This part closes the rear and the mounting side of a lift's channel and holds its optical home sensor, which stray light must not reach; 1,200 are needed a year. From the channel's mid-length (x), middle plane (y) and mounting plane (z), the deck's underside is at z 57, the front wall's inner face at y -27 and the end plates at x ±101, with tabs of 2 mm inside radius whose inner faces lie at y 29 and pass M3 screws at x ±86, z 14 and 48. The sensor sits on a face at y 27 with M3 screws at x -45, z 29 and 48 and a 7.5 × 4 mm plug pointing rearward between them, two M4 mounting screws at x -33 and 14, y 10.5 need 2 mm of adjustment either way along x and share a 2 kg unit's weight, and a 32 × 9 mm grommet for 2 mm sheet at x -62, z 13.5 must enter from below with its harness, clear of any floor beyond x -43.

The sensor's face and the tabs are 2 mm apart, which sets the sheet's thickness. One fold in 5052 gives both the rear wall and the floor. Black anodising cuts reflections round the sensor.

The wall stops 0.5 mm under the deck and the floor 1 mm from the front wall. The part is 198 mm long, 2 mm short of each end plate, so it clears the tabs' inside radii.

Two millimetres of aluminium is thin for threads that are undone in service, so six 4.2 mm holes take clinch nuts. The mounting slots are 8.5 × 4.5 mm, which gives an M4 screw its 2 mm either way.

The floor is cut away beyond x -43. The grommet's notch there is open below through a 31 mm mouth, 1 mm narrower than the grommet, so the rubber snaps in and stays. A 5 × 8.5 mm window lets the sensor be plugged in from outside.

CAD program (build123d, mm):

```python
"""Tray."""

from typing import NamedTuple
from build123d import *

CLINCH_HOLE = 4.2
SHEET = 2
SHEET_R = 2
THIN = 1
GUIDE_H = 10
SENSOR_TAB = 2.5
SENSOR_HOLES = 19
SENSOR_HEADER = (7.5, 4, 4.5)
FRAME_X = 101
FRAME_Y = 29
DECK_Z = 59
FOOT_FROM = -43
DECK_UNDER = DECK_Z - SHEET
HOST_SLOT = (8.5, 4.5)
TRAY_SLOTS = ((-33, 10.5), (14, 10.5))
GROMMET_AT = (-62, 13.5)
GROMMET_HOLE = (32, 9)
GROMMET_MOUTH = 31  # the grommet sits in a notch that is open below
LIFT_RAIL_Y = -4
YOKE_AT = Vector(58, LIFT_RAIL_Y, DECK_UNDER - GUIDE_H)  # where the lift's carriage is screwed to its guide block, under the deck
YOKE_T = 8
LIFT_FLAG_AT = Vector(39.5, 6.5, YOKE_AT.Z - YOKE_T)
LIFT_SENSOR_AT = Vector(-45, FRAME_Y - SHEET, LIFT_FLAG_AT.Z - THIN / 2)
X, Y, Z = Vector(1, 0, 0), Vector(0, 1, 0), Vector(0, 0, 1)


class Fixing(NamedTuple):
    """Like screws or pins: where their heads bear, the way the heads face, and the thickness that they pass before the thread."""

    standard: str
    d: float
    length: float
    grip: float
    way: Vector
    seats: list

    @property
    def name(self):
        return f"{self.standard} {'' if self.standard == DOWEL else 'M'}{self.d:g}x{self.length:g}"

    def places(self, origin=(0, 0, 0), down=0.0):
        return [facing(self.way, Vector(seat) - Vector(origin) - self.way * down) for seat in self.seats]


def facing(way, point, across=None):
    """A place whose z axis points the given way."""
    return Plane(point, across or (Y if abs(way.X) > 0.9 else X), way).location


def square(middle, a, b):
    return [middle + a * (i / 2) + b * (j / 2) for i in (-1, 1) for j in (-1, 1)]


def pair(middle, a):
    return [middle - a / 2, middle + a / 2]


PAN = "ISO7045"
DOWEL = "ISO2338"
OUTSIDE = FRAME_Y + SHEET
TRAY_SCREWS = Fixing(PAN, 3, 6, SHEET, Y, square(Vector(0, OUTSIDE, 31), X * 172, Z * 34))
LIFT_SENSOR_SCREWS = Fixing(PAN, 3, 6, SENSOR_TAB, -Y, pair(LIFT_SENSOR_AT - Y * SENSOR_TAB, Z * SENSOR_HOLES))


def bore(places, d, depth, mode=Mode.SUBTRACT):
    """Round holes (or pins) that run down from the places."""
    with Locations(*places):
        Cylinder(d / 2, depth, align=(Align.CENTER, Align.CENTER, Align.MAX), mode=mode)


def block(x, y, z, mode=Mode.ADD):
    with Locations((min(x), min(y), min(z))):
        Box(abs(x[1] - x[0]), abs(y[1] - y[0]), abs(z[1] - z[0]), align=Align.MIN, mode=mode)


def outline(*corners):
    """A polygon. A third number at a corner is a radius if positive, a chamfer if negative."""
    with BuildSketch() as sketch:
        with BuildLine():
            Polyline(*[c[:2] for c in corners], close=True)
        make_face()
        for c in corners:
            if len(c) > 2:
                vertex = sketch.vertices().sort_by_distance(Vector(*c[:2]))[0]
                fillet(vertex, c[2]) if c[2] > 0 else chamfer(vertex, -c[2])
    return sketch.sketch


def oblong(x, y, corner=None):
    return outline(*[(*p, corner) if corner else p for p in ((x[0], y[0]), (x[1], y[0]), (x[1], y[1]), (x[0], y[1]))])


def folded(t, r, *points):
    """The section of a sheet that is folded along a middle line."""
    with BuildSketch() as sketch:
        with BuildLine():
            FilletPolyline(*points, radius=r + t / 2)
        trace(line_width=t)
    return sketch.sketch


def along(axis, sketch, span, mode=Mode.ADD):
    """Extrudes a sketch along X (drawn in y, z), Y (drawn in x, z) or Z (drawn in x, y) over a span."""
    plane = Plane.YZ if axis is X else Plane.XZ if axis is Y else Plane.XY
    extrude(Plane(axis * min(span), plane.x_dir, plane.z_dir) * sketch, abs(span[1] - span[0]), dir=axis, mode=mode)


def slot(middle, size, turn=0):
    with BuildSketch() as sketch:
        with Locations(middle):
            SlotOverall(*size, rotation=turn)
    return sketch.sketch


def around(middle, size):
    return middle - size / 2, middle + size / 2


def grommet_notch():
    """An oval with a mouth that is open downward, and a little narrower: a grommet that is already on the harness snaps into it."""
    with BuildSketch() as sketch:
        add(slot(GROMMET_AT, GROMMET_HOLE))
        add(oblong(around(GROMMET_AT[0], GROMMET_MOUTH), (0, GROMMET_AT[1])))
    return sketch.sketch


# Closes the channel behind and below, except where the harness is laid in; it carries the lift sensor, which its black keeps from stray light
y, t = FRAME_Y - SHEET / 2, SHEET / 2
with BuildPart() as tray:
    along(X, folded(SHEET, SHEET_R, (y, DECK_UNDER - 0.5), (y, t), (SHEET + 1 - FRAME_Y, t)), (SHEET_R - FRAME_X, FRAME_X - SHEET_R))
    block((-FRAME_X, FOOT_FROM), (-FRAME_Y, FRAME_Y), (0, SHEET + SHEET_R + 1), Mode.SUBTRACT)
    along(Y, grommet_notch(), (FRAME_Y - SHEET, FRAME_Y), Mode.SUBTRACT)
    for middle in TRAY_SLOTS:
        along(Z, slot(middle, HOST_SLOT), (0, SHEET), Mode.SUBTRACT)
    for fixing in (TRAY_SCREWS, LIFT_SENSOR_SCREWS):
        bore(fixing.places(down=fixing.grip), CLINCH_HOLE, SHEET)
    window = oblong(around(LIFT_SENSOR_AT.X, SENSOR_HEADER[1] + 1), around(LIFT_SENSOR_AT.Z, SENSOR_HEADER[0] + 1), 0.5)
    along(Y, window, (FRAME_Y - SHEET, FRAME_Y), Mode.SUBTRACT)  # the sensor's socket is reached from outside

result = tray.part
```
